- Holds a photoelectric sensor beside a bottle conveyor, so that it sees each bottle below the guide rail.
- Sensor: 8 mm plain barrel, 76 mm long, pointing level across the chain. It must slide in and out and be locked.
- Datum: the chain's top surface.
- Support: the vertical face of a slotted rail, with an M6 slot nut 76 mm below the datum. The post must shift along the slot and up and down.
- Beam height wanted: 10 to 45 mm above the chain.
- Neighbours: bottle gates leave a gap of 52 mm along the rail, and of 44 mm higher up, where their fingers run past the post.
- Load: only its own weight and the odd knock.
- Number needed: 400 a year, in a room where things are wiped wet.

A flat bar standing on the rail does it: 24 mm wide, which leaves 14 mm on each side between the gates and 10 mm between their fingers, and 160 mm high.

One M6 screw holds it through a 6.6 mm vertical slot, 122 mm long overall. That lets the sensor's hole stand up to 64 mm above the chain, past the 45 mm asked. The slot also allows settings below the chain, which have no use. Beside the slot 8.7 mm of metal remains on each side for the washer to press on.

The sensor sits in an 8.2 mm cross hole, 10 mm below the top edge. An M4 set screw comes down from that edge onto the barrel, so the sensor slides and locks with the same kind of key. The screw decides the thickness: in 10 mm it has 3 mm of wall either side.

Aluminium 6061-T6, milled with the slot and hole in one set-up, tapped in a jig and anodised.

CAD program (FreeCAD, mm):

```python
"""Sensor post.

Y is up and Z points away from the rail. The origin is on the rail's face at the slot nut,
76 below the chain's top, with the post set for a beam 16 above the chain.
MOUNT_Z (the rail's middle) and SENSOR_Z are heights above the table, where the chain's top is at 444.
"""

import FreeCAD as App
import Part
from FreeCAD import Vector

CLEAR = {3: 3.4, 4: 4.5, 5: 5.5, 6: 6.6, 8: 9}
PROFILE = 40
MOUNT_Z = 348
SLOT_Z = MOUNT_Z + PROFILE / 2
SENSOR_Z = 460
UPRIGHT_T = 10

eye = SENSOR_Z - SLOT_Z

post = Part.makeBox(24, eye + 10 + 58, UPRIGHT_T, Vector(-12, -58, 0))

r = CLEAR[6] / 2
bottom = 10 - 122 / 2 + r
top = 10 + 122 / 2 - r
outline = Part.Wire([
    Part.LineSegment(Vector(r, bottom, 0), Vector(r, top, 0)).toShape(),
    Part.Arc(Vector(r, top, 0), Vector(0, top + r, 0), Vector(-r, top, 0)).toShape(),
    Part.LineSegment(Vector(-r, top, 0), Vector(-r, bottom, 0)).toShape(),
    Part.Arc(Vector(-r, bottom, 0), Vector(0, bottom - r, 0), Vector(r, bottom, 0)).toShape(),
])
slot = Part.Face(outline).extrude(Vector(0, 0, UPRIGHT_T))

eye_hole = Part.makeCylinder(8.2 / 2, UPRIGHT_T, Vector(0, eye, 0))
end_hole = Part.makeCylinder(4 / 2, 10, Vector(0, eye + 10, UPRIGHT_T / 2), Vector(0, -1, 0))

result = post.cut(slot).cut(eye_hole).cut(end_hole)
Part.show(result)
```
